A blue warning lamp on a vehicle's right shoulder needs its visible front. It goes into a pocket 5 mm deep whose corners, in mm outward and upward from the lamp face's lower inner corner, are (36, 36), (100, 36), (114, 21), (228, 21), (238, 86) and (44, 84), with 8 mm radii and 0.3 mm added all round. Behind it lies an optic with five domes, 16 mm across and 9 mm high, which must show through. They stand at 144, 161, 178, 195 and 212 mm outward, alternately 63 and 47 mm up, starting at 63. The part faces sun, rain and gravel up to 70 C. Thirty a year.

The front has to glow with the lamp and fit an odd six-cornered pocket, so it is printed in translucent resin and clear-coated against the sun. Thirty a year wouldn't repay a mould.

The body fills the pocket's 5 mm depth. Around its edge a rim 4 mm wide stands 2 mm proud, which frames the lamp. Five 17.2 mm holes leave 0.6 mm round each dome, enough for print error without a visible gap. The staggered rows keep about 6 mm of resin between neighbouring holes. With the optic against the back, its 9 mm domes pass the 5 mm floor and stand 4 mm above it, so they throw light sideways over the rim.

A shallow panel, 2 mm deep, is sunk into the face beside the domes.

The part in CadQuery (millimetres):

```python
"""Strobe lens right."""

import cadquery as cq

LEDS = [(-34, 8), (-17, -8), (0, 8), (17, -8), (34, 8)]
STROBE = [(36, 36), (100, 36), (114, 21), (228, 21), (238, 86), (44, 84)]  # on the lamp face, from its lower inner corner
STROBE_LEDS = (178, 55)


def prism(points, start, end, radius):
    """A polygon with round corners, extruded between two heights."""
    return (
        cq.Workplane("XY", origin=(0, 0, start))
        .polyline(points)
        .close()
        .extrude(end - start)
        .edges("|Z")
        .fillet(radius)
    )


def make_strobe_lens_left():
    lens = (
        prism(STROBE, -5, 2, 8)
        .faces(">Z")
        .wires()
        .toPending()
        .offset2D(-4, "intersection")
        .cutBlind(-2)
    )
    lens = lens.cut(prism([(52, 48), (100, 48), (108, 72), (56, 72)], -2, 1, 5))
    holes = (
        cq.Workplane("XY", origin=(*STROBE_LEDS, -6))
        .pushPoints(LEDS)
        .circle(8.6)
        .extrude(9)
    )
    return lens.cut(holes)


result = make_strobe_lens_left().mirror("YZ")
```
